- Marks the earthing point on the rear wall of an indoor circuit breaker, so that a fitter finds it at once.
- It sits on an M12 bolt, between the steel wall and a washer of 24 mm outside diameter. The earth connection is clamped by the same bolt, so the joint must still conduct through the tag.
- Flat wall round the bolt's axis: 25 mm upward and downward, 19 mm to an air opening on one side and 91 mm to the next opening on the other.
- No load but the bolt's clamping force.
- One per breaker, 2,000 a year.

A marker under an earth bolt has to be seen and yet not insulate the joint. This one is cut by laser from 0.5 mm brass, which conducts and doesn't rust where it is left bare. It is painted red except for the ring under the washer, which stays bare on both faces.

The 13 mm hole clears the M12 bolt. Round it the tag is 22 mm across, so the 24 mm washer covers that end completely and clamps it flat. It also stays 8 mm clear of the nearer air opening.

From there the tag tapers to a rounded tip 28.5 mm from the bolt's axis. About 16 mm of colour therefore shows beyond the washer. The tip is longer than the 25 mm of flat wall above or below, so it is turned toward the side with 91 mm of room.

CAD program (CadQuery, mm):

```python
"""Earth tag."""

import math
import cadquery as cq


def polar(centre, radius, angle):
    a = math.radians(angle)
    return (centre[0] + radius * math.cos(a), centre[1] + radius * math.sin(a))


def heading(start, end):
    return math.degrees(math.atan2(end[1] - start[1], end[0] - start[0]))


ZERO = (0, 0)


def taper(start, r0, end, r1):
    """Two round ends and the tangents between them."""
    way, flank = heading(start, end), math.degrees(math.acos((r0 - r1) / math.dist(start, end)))
    return (
        cq.Workplane("XY")
        .moveTo(*polar(start, r0, way + flank))
        .threePointArc(polar(start, r0, way + 180), polar(start, r0, way - flank))
        .lineTo(*polar(end, r1, way - flank))
        .threePointArc(polar(end, r1, way), polar(end, r1, way + flank))
        .close()
    )


def make_earth_tag():
    return taper(ZERO, 11, (24, 0), 4.5).moveTo(*ZERO).circle(6.5).extrude(0.5)


result = make_earth_tag()
```
